The back of a robot joint's motor carries a driver board and, at one of the two joints concerned, a brake. They need a cover against fingers and loose cables. Zero is the motor housing's rear face, and the axis is the motor's.

The housing's end is a 72 mm square whose corners are cut to an 84 mm circle. The board is 66 mm across and 2 mm thick, with its outer face at 35 mm. It stands on four posts with M3 threads, on a 56 mm circle at 45°. At −y a 52 mm wide tab of the board reaches 72 mm from the axis, and leads run to both its faces. Allow 12 mm over the board for its parts. At +y the brake's 4 mm lever sticks out, 21 mm behind the face, and needs 5 mm of travel each way along the axis. It is screwed into the brake once the cover is on. Nothing may reach past 60 mm.

The cover carries no load but a hand's push. Two per arm, ten a year.

This is a deep, thin shell with posts inside, for ten pieces a year. A mould is out of the question and milling would cut away nearly the whole block, so it is sintered in PA12 with 2 mm walls.

The outside follows the housing, 72 mm across the flats and 84 mm over the corners. That leaves 1 mm between the board and the flat walls. The shell starts 0.5 mm behind the housing, so it never bears there. Instead four 9 mm posts stand on the board over its own fixing points. Each is counterbored 14 mm deep, down to a 2 mm floor, so one short M3 screw holds both cover and board.

The top is at 51 mm and leaves 14 mm inside over the board. At −y a 54 mm wide opening lets the shell down over the tab and the leads. Carried up to the top wall, it would leave 14 mm over the tab, and a finger would reach the board. So the wall comes down to 3 mm above the tab, clear of the soldered pins of the brake's plug, and the board's designer is asked to set nothing higher than 2 mm under it.

Under the tab the shell has to stay open for 33 mm, since it comes on from behind, and there a finger would reach the turning motor shaft. A plate of its own closes this, and is asked of the drive's designer: PA12, 58 mm wide, 29.5 mm high and 2 mm thick, with a notch 4 mm wide and 20 mm deep in its top edge for the brake's lead. It is stood on the motor's end plate, 3 mm above zero, before the board goes on, and is held upright while the shell slides down over its edges. The shell's round corners then keep it from coming out and two ribs from going in, with 0.5 mm of play. All the plugs stay outside it, and no gap at −y is wider than 4 mm. The joint must not run without this plate.
 At +y a 16 × 5 mm slot gives the lever 6 mm each way.

The model, in CadQuery:

```python
"""Drive cap. The octagonal back of two joints' drives. The motor housing's rear face lies at z = 85."""

import math
import cadquery as cq

CLEAR = {3: 3.4, 4: 4.5, 5: 5.5, 6: 6.6}
BACK_Z = 85
BACK_FLATS = 72
BACK_CORNERS = 84
END_T = 3
BRAKE_Z = BACK_Z + END_T
RELEASE_Z = 106
LEVER_M = 4
POST_PCD = 56
POST_L = 30
BOARD_Z, BOARD_T = BRAKE_Z + POST_L, 2
TAB_W = 52
TAB_GAP = 3  # over the tab, for the soldered pins of the brake's plug
RIB_Y, RIB_L = -25, 6.5  # ribs behind the separate plate that closes the opening under the tab; they run into the round wall
HOOD_WALL, HOOD_END, HOOD_POST, HOOD_FLOOR = 2, 136, 9, 2


def polar(r, angle):
    return (r * math.cos(math.radians(angle)), r * math.sin(math.radians(angle)))


def circle_of(pcd, count, start=0):
    return [polar(pcd / 2, start + 360 * k / count) for k in range(count)]


def octagon(wall):
    """The hood's outline, drawn in by wall at the sides and the end."""
    base = cq.Workplane("XY", origin=(0, 0, BACK_Z + 0.5))
    height = HOOD_END - wall - BACK_Z - 0.5
    flats = base.rect(BACK_FLATS - 2 * wall, BACK_FLATS - 2 * wall).extrude(height)
    return flats.intersect(base.circle(BACK_CORNERS / 2 - wall).extrude(height))


POST_HOLES = circle_of(POST_PCD, 4, 45)

floor = BOARD_Z + BOARD_T
cap = octagon(0).cut(octagon(HOOD_WALL)).faces(">Z").edges().chamfer(1)

# the board's tab comes out here
cap = cap.cut(
    cq.Workplane("XY", origin=(0, -BACK_FLATS / 2, BOARD_Z)).box(TAB_W + 2, 14, 2 * (BOARD_T + TAB_GAP))
)
# the shell passes the tab here
cap = cap.cut(
    cq.Workplane("XY", origin=(0, -BACK_FLATS / 2, BACK_Z)).box(TAB_W + 2, 14, 2 * (BOARD_Z - BACK_Z))
)
# the plate stands between these and the round corners
cap = cap.union(
    cq.Workplane("XY", origin=(0, RIB_Y, BACK_Z + 0.5))
    .pushPoints([(side * (TAB_W / 2 + 1 + RIB_L / 2), 0) for side in (-1, 1)])
    .box(RIB_L, HOOD_WALL, BOARD_Z - BACK_Z - 0.5, centered=(True, False, False))
)
# for the brake's lever
cap = cap.cut(
    cq.Workplane("XZ", origin=(0, 0, RELEASE_Z)).slot2D(4 * LEVER_M, LEVER_M + 1, 90).extrude(-BACK_FLATS)
)
cap = cap.union(
    cq.Workplane("XY", origin=(0, 0, floor))
    .pushPoints(POST_HOLES)
    .circle(HOOD_POST / 2)
    .extrude(HOOD_END - HOOD_WALL - floor)
)
cap = (
    cap.faces(">Z")
    .workplane(origin=(0, 0, HOOD_END))
    .pushPoints(POST_HOLES)
    .cboreHole(CLEAR[3], 2 * 3.2, HOOD_END - floor - HOOD_FLOOR, HOOD_END - floor)
)

result = cap
```
